Top plate of an indoor robot; 30 a year. Buyers want to see the electronics beneath it and to bolt on gear of their own. From the plate's centre, front −y, in mm:
- M3 screws into supports at (±82.5, ±40, ±108 and ±146) on copper walls, and into posts at (±30, ±146).
- Plain props touch it from below at (0, −12), (0, 20) and (0, 68).
- A camera bracket bolts on with M3 at (44, −100) and (44, −50).
- Grommet holes: 16 at (70, −82), 9 at (51, −36).
- A hoop's legs rise past both sides between y = 0 and 23, their inner faces at x = ±93.
- The walls below measure 190 by 314 outside.
- Payload 133 N, centred at (0, 20).
- Room temperature may swing by 20 °C.

The plate must be clear, so it is cast acrylic, laser-cut, 4 mm thick. Resting over the props, the payload goes mostly straight down. Set midway between props and wall, it would bend an 82.5 mm span: 133 × 82.5/4 over a strip 100 mm wide gives about 10 MPa, which acrylic takes for a while.

The outline follows the walls at 190 by 314 mm. From just ahead of the hoop's legs back to the rear edge it is 4 mm narrower on each side, clearing the legs by 2 mm. A step leaves one inside corner a side where a notch would leave two, and it is rounded by 1.5 mm against cracking.

Acrylic grows more than copper: about 0.3 mm over the 292 mm between end screws for 20 °C. The 3.5 mm holes give each M3 screw 0.25 mm all round for that. Ten spare holes take the owner's gear.

The part in OpenSCAD (millimetres):

```openscad
// Deck.

$fn = 96;

SIDES = [-1, 1];
CHASSIS_W = 190;
CHASSIS_L = 314;
FLANGE_HOLE_X = 82.5;
DECK_T = 4;
DECK_HOLE = 3.5;
DECK_END_Y = 146;
DECK_STEP_Y = -4;
DECK_STEP = 4;
DECK_CORNER_R = 1.5;
DECK_SIDE_Y = [for (e = SIDES) for (y = [40, 108, DECK_END_Y]) e * y];
DECK_STANDOFFS = [for (s = SIDES) for (y = DECK_SIDE_Y) [s * FLANGE_HOLE_X, y]];
DECK_POSTS = [for (s = SIDES) for (e = SIDES) [s * 30, e * DECK_END_Y]];
ATTACHMENT_HOLES = [
    for (s = SIDES)
        for (p = [[28, -110], [20, -23], [28, 23], [60, 51], [60, 125]])
            [s * p[0], p[1]]
];
SERVO_SHAFT = 10;
EAR_Z = 26;
HORN_FACE = 40;
TILT_X = 14;
TILT_Y = -65;
BRACKET_BOLT = [16, 25];
LOOM_AT = [70, -82];
LOOM_HOLE = 16;
LEAD_HOLE = 9;
TILT_LEAD_AT = [51, -36];
BRACKET = [TILT_X + HORN_FACE - EAR_Z, TILT_Y - SERVO_SHAFT];
BRACKET_BOLTS = [for (e = SIDES) BRACKET + [BRACKET_BOLT[0], e * BRACKET_BOLT[1]]];

// rounds the inner corners, then the outer ones
module fillet(r) {
    offset(r = r) offset(delta = -r)
        offset(r = -r) offset(delta = r)
            children();
}

module outline() {
    fillet(DECK_CORNER_R)
        difference() {
            square([CHASSIS_W, CHASSIS_L], center = true);
            for (s = SIDES)  // narrower from the hoop's legs back
                translate([s * CHASSIS_W / 2 - DECK_STEP, DECK_STEP_Y])
                    square([2 * DECK_STEP, CHASSIS_L]);
        }
}

module deck() {
    linear_extrude(DECK_T)
        difference() {
            outline();
            for (p = concat(DECK_STANDOFFS, DECK_POSTS, BRACKET_BOLTS, ATTACHMENT_HOLES))
                translate(p) circle(d = DECK_HOLE);
            translate(LOOM_AT) circle(d = LOOM_HOLE);
            translate(TILT_LEAD_AT) circle(d = LEAD_HOLE);
        }
}

deck();
```
